In a scissor lift table, two steel arms turn on pins at the front of the base. The arm plate alone is too narrow a seat for the pivot's bush, and this piece widens it.

Measured from the pivot axis:

- The arm is 15 mm thick, with a round end of 23 mm radius. Its outer face is flat for at least 150 mm back and is wider there than at the eye. A 30 mm tube bore opens in this face, centred 95 mm back and 10 mm above the arm's centre line.
- The arm turns between two base lugs with 33 mm between them. Its inner face is 1.5 mm from the inboard lug. Keep at least 1 mm free on the other side too.
- A beam lies 26 mm below the axis.
- The pin is 20 mm. Lined bushes of 23 mm outside diameter come in lengths of 10, 15, 20, 25 and 30 mm.
- The pivot carries 21 kN at rated load and mustn't yield at 1.5 times that.

Two go in each table, 4,000 a year. The arm swings through 45 degrees.

The room between the lugs allows 30 mm of arm in all, so the piece is 15 mm thick and takes the longest bush. Pressure on the bush is then 21,000 / (20 x 30) = 35 MPa, half of what a 15 mm bush would see.

I cut it by laser from S355 plate and weld it to the arm's outer face. The 23 mm bore is reamed after welding, through both plates at once, so that the bush gets one straight seat.

The eye has the arm's own radius of 23 mm, which clears the beam by 3 mm. Half the pivot load has to pass from this plate into the arm, so a tail runs 142 mm back. Its upper edge crosses the open tube bore, where there is nothing to weld to. The two edges still give about 230 mm of weld, or 46 N per millimetre. The tail narrows to a 12 mm radius, which leaves a ledge on the arm for the fillet weld and avoids an abrupt step in stiffness.

CAD program (CadQuery, mm):

```python
"""Doubler."""

from math import sqrt
import cadquery as cq

HEAVY_BAR = 15
BUSH = 23
FOOT_R = 23
DOUBLER_L = 130
END_R = 12

# unit normal of the upper flank, tangent to both end discs
nx = -(FOOT_R - END_R) / DOUBLER_L
ny = sqrt(1 - nx**2)

thickness = HEAVY_BAR

result = (
    cq.Workplane("XY")
    .moveTo(FOOT_R * nx, FOOT_R * ny)
    .lineTo(-DOUBLER_L + END_R * nx, END_R * ny)
    .threePointArc((-DOUBLER_L - END_R, 0), (-DOUBLER_L + END_R * nx, -END_R * ny))
    .lineTo(FOOT_R * nx, -FOOT_R * ny)
    .threePointArc((FOOT_R, 0), (FOOT_R * nx, FOOT_R * ny))
    .close()
    .moveTo(0, 0)
    .circle(BUSH / 2)
    .extrude(thickness / 2, both=True)
)
```
